- Function: joins a robot's forearm to its wrist and houses the gears that bring two drives in. 300 a year.
- Datum: the forearm's axis and front face, z forward.
- Forearm: 208 mm bore, 34 deep; twenty M10 threads on a 228 circle, one of them on the left-hand horizontal. The same long screws must also clamp the wrist reducer.
- Wrist reducer: flange face at z = 80, 250 mm across, with a 212 mm pilot standing 5 mm back from it.
- Two 65-tooth gears of module 2 turn on the axis between z = 33 and 70. The rear one's tube shaft ends in a 47 x 7 mm bearing at z = 23 to 30.
- Two 20-tooth pinions lie 85 mm from the axis, at 65° and 115° above the left-hand horizontal. Each shaft has bearings of 17 x 40 x 12 and 17 x 35 x 10 mm and a 35 x 7 mm seal behind.
- Rear: a motor at z = -30, 100 mm pilot, four M8 on a 130 circle, at 45° to the horizontal.
- The gears run in oil, which must be filled and drained here.

Everything here hangs far out on the arm, so I cast it in A356. It is a round pot with a 30 mm spigot behind and a gear room in front. The outside is turned, and the shaft bores are made on the mill.

The pinions and their shafts set the thinnest wall. A pinion is 44 mm over its teeth, and its room is 45.5. Between that room and the nearest screw hole 3 mm of wall remains. Further back it is thinner: a shaft's 35 mm bore leaves only 1.4 mm to the outside of the spigot. The teeth press the rear bearing inward and sideways, away from that wall, but it needs light last cuts.

Both seats of a pinion shaft are bored from the front in one set-up. The larger bearing, next to the pinion, rests on the step from 40 to 35 mm. A groove further back takes a circlip that locates the rear bearing through a spacer.

The tube's bearing has its own 47 mm seat in the floor, and the motor's pilot is recessed in the rear face. Two M18 x 1.5 oil holes enter between the long screws.

CAD program (CadQuery, mm):

```python
"""Wrist gear housing."""

import math
import cadquery as cq


def polar(radius, angle):
    return radius * math.cos(math.radians(angle)), radius * math.sin(math.radians(angle))


def spin(profile):
    """Revolves a profile of (radius, height) corners about the z axis."""
    return cq.Workplane("XZ").polyline(profile).close().revolve(360, (0, 0), (0, 1))


DRILL_POINT = 140
TAP_RUN_OUT = 3
LEAD_IN = 0.5
SMALL_MOTOR_CIRCLE = 130
CASE_BOLT_R, CASE_BOLT_COUNT = 114, 20
WHEEL_TEETH = 65
PINION_MODULE, PINION_TEETH = 2, 20
CUFF_R = 125
PINION_ANGLES = 65, 115
PINION_AT = [polar(PINION_MODULE * (PINION_TEETH + WHEEL_TEETH) / 2, a) for a in PINION_ANGLES]
HOUSING_FLOOR, HOUSING_FRONT, HOUSING_REAR = 30, 80, -30
GEAR_HOUSING = [
    (21, HOUSING_REAR + 4), (50, HOUSING_REAR + 4), (50, HOUSING_REAR), (103.4, HOUSING_REAR),
    (103.9, HOUSING_REAR + 0.5), (103.9, 0), (CUFF_R, 0), (CUFF_R, HOUSING_FRONT),
    (106, HOUSING_FRONT), (106, HOUSING_FRONT - 6), (100, HOUSING_FRONT - 6), (100, HOUSING_FLOOR),
    (23.5, HOUSING_FLOOR), (23.5, HOUSING_FLOOR - 7.5), (21, HOUSING_FLOOR - 7.5),
]
PINION_ROOM_D = 45.5
PINION_FRONT_D, PINION_FRONT_WIDTH = 40, 12
PINION_REAR_D = 35
BORE_CLIP_D, BORE_CLIP_Z0, BORE_CLIP_Z1 = 37, 13.4, 15
MOTOR_TAP_D, MOTOR_TAP_PITCH, MOTOR_TAP_DEPTH = 8, 1.25, 16
OIL_HOLE_ANGLES = 189, 279

housing = spin(GEAR_HOUSING)

# Pinion room, bearing bores with their lead-ins, and clip groove
front_r, rear_r = PINION_FRONT_D / 2, PINION_REAR_D / 2
pinion_bore = spin([
    (0, HOUSING_FRONT),
    (PINION_ROOM_D / 2, HOUSING_FRONT),
    (PINION_ROOM_D / 2, HOUSING_FLOOR),
    (front_r + LEAD_IN, HOUSING_FLOOR),
    (front_r, HOUSING_FLOOR - LEAD_IN),
    (front_r, HOUSING_FLOOR - PINION_FRONT_WIDTH),
    (rear_r, HOUSING_FLOOR - PINION_FRONT_WIDTH),
    (rear_r, BORE_CLIP_Z1),
    (BORE_CLIP_D / 2, BORE_CLIP_Z1),
    (BORE_CLIP_D / 2, BORE_CLIP_Z0),
    (rear_r, BORE_CLIP_Z0),
    (rear_r, HOUSING_REAR + LEAD_IN),
    (rear_r + LEAD_IN, HOUSING_REAR),
    (0, HOUSING_REAR),
])
for x, y in PINION_AT:
    housing = housing.cut(pinion_bore.translate((x, y, 0)))

# Case bolt holes
housing = housing.cut(
    cq.Workplane("XY")
    .polarArray(CASE_BOLT_R, 0, 360, CASE_BOLT_COUNT)
    .circle(11 / 2)
    .extrude(HOUSING_FRONT)
)

# Tapped motor holes. A blind hole ends in the drill's point.
tap_r = MOTOR_TAP_D / 2
core_r = tap_r - MOTOR_TAP_PITCH / 2
tap_end = HOUSING_REAR + MOTOR_TAP_DEPTH
core_end = tap_end + TAP_RUN_OUT * MOTOR_TAP_PITCH
motor_hole = spin([
    (0, HOUSING_REAR),
    (tap_r, HOUSING_REAR),
    (tap_r, tap_end),
    (core_r, tap_end),
    (core_r, core_end),
    (0, core_end + core_r / math.tan(math.radians(DRILL_POINT / 2))),
])
for angle in (45, 135, 225, 315):
    housing = housing.cut(motor_hole.translate((*polar(SMALL_MOTOR_CIRCLE / 2, angle), 0)))

# Oil holes through the cuff, with a counterbore
for angle in OIL_HOLE_ANGLES:
    mouth = cq.Plane(origin=(*polar(CUFF_R, angle), 52), xDir=(0, 0, 1), normal=(*polar(1, angle), 0))
    housing = housing.cut(cq.Workplane(mouth).circle(18 / 2).extrude(-26))
    housing = housing.cut(cq.Workplane(mouth).circle(25 / 2).extrude(-3))

result = housing
```
